- Needed: 300 a year, one per dispensing robot.
- Closes the top of the vertical slide and roofs the motor behind it.
- Datum: x to the right from the slide's centre line, seen from the front; y back from the bed's rear face.
- Bed below: 98 wide, with M3 threads in its end at x ±44.5, y -4.5, 7.5 deep.
- A cover strip lies across the front at y -31.5, held by M3 screws from the front at x ±23.
- Motor and brake reach back to y 114, and up to 1 mm below the bed's end.
- A hood of 1.52 mm sheet encloses them. Its sides should lie flush with the bed, and its back wall's inner face is at y 117. M3 screws enter from both sides at y 15, 66 and 105.
- A glue distributor stands on top: M3 from above at x -25 and 7, y 91.5. With its hose ends it weighs about 0.4 kg and is shaken at up to 12 m/s².

Screws enter three of this plate's edges, and that sets its thickness. At 9.53 mm, an M3 thread in the middle of the edge keeps 3.3 mm of metal on either side. The distributor's weight of about 4 N, and the 5 N that shaking adds, are no burden for such a plate.

The outline is flat, so it is laser-cut from 6061-T6, then drilled, tapped and anodised. The front part is 98 wide like the bed. Behind the bed it narrows to 95, so two sheets of 1.52 bring the hood flush again. It ends at y 116.5, half a millimetre short of the hood's back wall.

Two countersunk M3 x 16 screws hold it to the bed and enter 6.5 of the 7.5 mm of thread. The edge threads are 6 mm deep. Those for the distributor go right through, which is simplest to tap.

One plate thus serves as end cap, roof and mounting for the hood.

The part in CadQuery (millimetres):

```python
"""Z top plate. Runs back over the motor as the hood's roof"""

import cadquery as cq

RIGHT = (1, 0, 0)
BACK = (0, 1, 0)
SIDES = (-1, 1)
PITCH = {3: 0.5, 4: 0.7, 5: 0.8, 6: 1, 8: 1.25}  # ISO metric coarse
CLEAR = {3: 3.4, 4: 4.5, 5: 5.5, 6: 6.6, 8: 9}
COVER_W = 31.5
COVER_SCREW = 23
Z_HALF = 49
Z_PLATE_T = 9.53
Z_PORT = (44.5, 4.5)
HOOD_HALF = 47.5
HOOD_D = 117
HOOD_SCREWS = (15, 66, 105)
MANIFOLD_Y = 100
MANIFOLD_SCREWS = ((-25, -8.5), (7, -8.5))


def tapped(body, plane, points, m, depth):
    """Blind threads, with the core hole two pitches deeper."""
    pitch = PITCH[m]
    face = cq.Workplane(plane)
    body = body.copyWorkplane(face).pushPoints(points).hole(m, depth)
    return body.copyWorkplane(face).pushPoints(points).hole(round(m - pitch, 1), depth + 2 * pitch)


def countersunk(body, plane, points, m):
    """For ISO 10642 heads."""
    return (
        body.copyWorkplane(cq.Workplane(plane))
        .pushPoints(points)
        .cskHole(CLEAR[m], m + 2 * 0.62 * m, 90)
    )


Z_PORTS = [(s * Z_PORT[0], Z_PORT[1]) for s in SIDES]
TOP = cq.Plane(origin=(0, 0, Z_PLATE_T))


def z_end_plate(*tail):
    """Drawn with its outer face up and turned half round: x runs left and y forward, both opposite to the brief's."""
    half = [*tail, (Z_HALF, 0), (Z_HALF, COVER_W)]
    body = (
        cq.Workplane("XY")
        .polyline(half + [(-x, y) for x, y in reversed(half)])
        .close()
        .extrude(Z_PLATE_T)
    )
    body = body.edges("|Z").edges(">>Y[1]").edges("<X or >X").fillet(1)
    body = body.edges("|Z").edges(">Y").fillet(4)
    body = countersunk(body, TOP, Z_PORTS, 3)
    back = cq.Plane(origin=(0, COVER_W, Z_PLATE_T / 2), xDir=RIGHT, normal=BACK)
    return tapped(body, back, [(s * COVER_SCREW, 0) for s in SIDES], 3, 6)


part = z_end_plate((HOOD_HALF, 0.5 - HOOD_D), (HOOD_HALF, 0))
part = part.edges("|Z").edges("<Y").fillet(3)
for s in SIDES:
    side = cq.Plane(origin=(s * HOOD_HALF, 0, Z_PLATE_T / 2), xDir=BACK, normal=(s, 0, 0))
    part = tapped(part, side, [(-y, 0) for y in HOOD_SCREWS], 3, 6)
part = (
    part.copyWorkplane(cq.Workplane(TOP))
    .pushPoints([(-x, -MANIFOLD_Y - y) for x, y in MANIFOLD_SCREWS])
    .hole(3)
)

result = part
```
